- The grip that opens a cabinet door; two per cabinet, 1,200 a year.
- Datum: on the door's face, midway between two 4.5 mm holes, 96 mm apart on a level line.
- Behind the holes is 16 mm of oak. M4 × 20 screws come through from inside the door, and must not show from outside.
- The cabinet's top ends flush with the door's face, and its underside is 19.3 mm above the datum, but 28.3 mm along the front 20 mm, which is rebated.
- The line where the two doors meet is 74.5 mm to one side, and the other door's pull comes as close from beyond it.
- Opening takes up to 29 N, with the fingertips of one hand.
- It should be slim and dark, and bear wet hands.

Fingers hook up under a channel that is open below. Its back is 27 mm high, its top stands out 28 mm, and its front lip is 18 mm high. Between back and lip there is 20 mm for the fingertips.

It is S235 steel, 4 mm thick. The pulling force would allow less, but 4 mm gives the M4 screws a full diameter of thread. A 20 mm screw passes 16 mm of oak and ends within the back, so there are no nuts, and the lip hides the threads.

The top lies 15 mm above the screws, 13.3 mm below the rebated front edge of the cabinet's top. At 146 mm long, it stops 1.5 mm short of the doors' meeting line.

The blank is laser-cut, bent, then drilled and tapped, so that bending can't distort the threads. The lower corners have a 3 mm radius. Powder coat protects it, with the threads masked.

The model, in CadQuery:

```python
"""Pull. A channel, open downward for the fingers; its back lies on y = 0."""

import cadquery as cq

PULL_L, PULL_CENTRES = 146, 96
PULL_T, PULL_R = 4, 3  # a full diameter of M4 thread, and round corners
PULL_OUT, PULL_UP, PULL_DOWN, PULL_LIP = 28, 15, 12, 18
PULL_HOLES = (-PULL_CENTRES / 2, PULL_CENTRES / 2)

pull = (
    cq.Workplane("YZ")
    .moveTo(0, -PULL_DOWN)
    .lineTo(0, PULL_UP - 2 * PULL_T)
    .tangentArcPoint((-2 * PULL_T, PULL_UP), relative=False)
    .lineTo(-PULL_OUT + 2 * PULL_T, PULL_UP)
    .tangentArcPoint((-PULL_OUT, PULL_UP - 2 * PULL_T), relative=False)
    .lineTo(-PULL_OUT, PULL_UP - PULL_LIP)
    .lineTo(-PULL_OUT + PULL_T, PULL_UP - PULL_LIP)
    .lineTo(-PULL_OUT + PULL_T, PULL_UP - 2 * PULL_T)
    .tangentArcPoint((-PULL_OUT + 2 * PULL_T, PULL_UP - PULL_T), relative=False)
    .lineTo(-2 * PULL_T, PULL_UP - PULL_T)
    .tangentArcPoint((-PULL_T, PULL_UP - 2 * PULL_T), relative=False)
    .lineTo(-PULL_T, -PULL_DOWN)
    .close()
    .extrude(PULL_L / 2, both=True)
)

# the ends of back and lip
pull = pull.edges("|Y").filter(lambda e: e.Center().z < 0).fillet(PULL_R)

pull = (
    pull.copyWorkplane(cq.Workplane("ZX"))
    .pushPoints([(0, x) for x in PULL_HOLES])
    .hole(4, PULL_T)  # M4
)

result = pull
```
